A water cannon's nozzle elbow tilts in this part, which also feeds it with water.

Datum: the open end, z inward along the tilt axis, which lies level, and y down, in mm.

- Bearings: two, 75 × 95 × 10, at z 17 to 27 and 54 to 64, with spacers between them. All go in from the open end.
- A loose ring, 94.9 outside and 17 long, fills z 0 to 17 and keeps the bearings in by three radial M6 screws at z 8.5.
- Elbow spigot: 74.8 diameter, O-rings between z 72.5 and 83.2; they need a 75.1 bore.
- The spigot's circlip reaches a circle of 89 at its lugs, and needs 3.5 of room behind the second bearing.
- Welded on: supply pipe, stainless 304, 85 outside, at z 87; end-stop plate at z 2 to 8, from 198 to 235 degrees (x toward y), between two of the ring's screws.
- A seal leak must show outside and not reach the bearings.
- Water 8 bar, test 12; recoil puts 5.1 kN on the first bearing.
- 100 a year.

The socket is welded to a stainless pipe and stands in water, so it is 304 too. It is round throughout, and turning it from hollow bar avoids a casting pattern.

One bore of 94.98 mm takes the ring and both bearings, and grips the outer rings lightly. A shoulder at z 64 stops the bearings. A 91 mm recess, 3.5 mm long, gives the circlip room, and a short cone leads the O-rings into the 75.1 mm seal bore. A 3 mm hole from the recess lets a leak out before it fills the bearings.

At 12 bar the water pushes the elbow out with 5.3 kN, or 1.8 kN on each M6 screw. The wall there is 5.5 mm, under a 106 mm collar, and bears about 54 MPa. Over the second bearing it is 4.5 mm. The outside then tapers to 85 mm to meet the pipe. Seats and seal bore are finished after welding, which would distort them.

CAD program (build123d, mm):

```python
"""Tilt socket."""

import math
from build123d import *

SEAL_BORE = 75.1
BEARING_FIT = 0.02
SWIVEL_SEAT = 95 - BEARING_FIT  # for 6815 bearings
CLIP_ROOM, WEEP_D = 3.5, 3  # from the circlip's room, between a swivel's seals and its bearings, holes let a leak out
RING_H, RING_SCREWS = 17, (60, 180, 300)
LOOP_D = 85
SOCKET_Y = 59
SOCKET_D = 106
TILT_BEARINGS = (76, 113)
CLEAR = {3: 3.4, 4: 4.5, 5: 5.5, 6: 6.6, 8: 9, 10: 11, 12: 12.5, 16: 16.5, 22: 22.5}
HANGING = (Align.CENTER, Align.CENTER, Align.MAX)


def polar(r, angle, centre=(0, 0)):
    return centre[0] + r * math.cos(math.radians(angle)), centre[1] + r * math.sin(math.radians(angle))


def facing(origin, z_dir, x_dir=None):
    return Plane(origin, x_dir=x_dir, z_dir=z_dir).location


LOOP_END_Y = 146


def outline(corners, plane=Plane.XY):
    """A sketch through corners (x, y) or (x, y, radius)."""
    if sum(a[0] * b[1] - b[0] * a[1] for a, b in zip(corners, corners[1:] + corners[:1])) < 0:
        corners = corners[::-1]
    with BuildSketch(plane) as sketch:
        Polygon(*[c[:2] for c in corners], align=None)
        for corner in corners:
            if len(corner) > 2:
                fillet(sketch.vertices().sort_by_distance((*corner[:2], 0))[0], corner[2])
    return sketch.sketch


def section(corners, plane=Plane.XZ):
    """The half section of a round piece through corners (diameter, z) or (diameter, z, chamfer)."""
    spots, points = [Vector(c[0] / 2, c[1]) for c in corners], []
    for k, (corner, spot) in enumerate(zip(corners, spots)):
        neighbours = (spots[k - 1], spots[(k + 1) % len(spots)])
        points += [spot + (n - spot).normalized() * corner[2] for n in neighbours] if len(corner) > 2 else [spot]
    return outline([(p.X, p.Y) for p in points], plane)


def holes(d, places, depth=None):
    """Holes that go down from each place, or right through."""
    with Locations(*places):
        Cylinder(d / 2, depth or 2000, align=HANGING if depth else Align.CENTER, mode=Mode.SUBTRACT)


def radial(r, angle, z):
    return facing((*polar(r, angle), z), (*polar(1, angle), 0), (0, 0, 1))


def swivel_bore(depth, end, stock=0.0, seat_stock=0.0):
    """Half section of the room in a swivel's outer part: bearing seats, room for the circlip's lugs, and seal bore. Until the supply pipe is welded on, stock is left in the seal bore, and seat_stock in the seats."""
    seat = SWIVEL_SEAT - seat_stock
    return [(0, 0), (97, 0), (seat, 1 + seat_stock / 2), (seat, depth), (91, depth), (91, depth + CLIP_ROOM), (SEAL_BORE + 2, depth + CLIP_ROOM),
            (SEAL_BORE - stock, depth + CLIP_ROOM + 2 + stock), (SEAL_BORE - stock, end), (0, end)]


TILT_WEEP = radial(52, 90, TILT_BEARINGS[1] + 10 - SOCKET_Y + CLIP_ROOM / 2)
stock = 0.0

length = LOOP_END_Y - SOCKET_Y
with BuildPart() as part:
    revolve(section([(0, 0), (SOCKET_D, 0, 1), (SOCKET_D, 18), (104, 19), (104, 66), (LOOP_D, 81), (LOOP_D, length), (0, length)]), Axis.Z)
    revolve(section(swivel_bore(TILT_BEARINGS[1] + 10 - SOCKET_Y, length, stock, seat_stock=stock)), Axis.Z, mode=Mode.SUBTRACT)
    holes(CLEAR[6], [radial(SOCKET_D / 2, a, RING_H / 2) for a in RING_SCREWS], 7)
    holes(WEEP_D, [TILT_WEEP], 8)

result = part.part
```
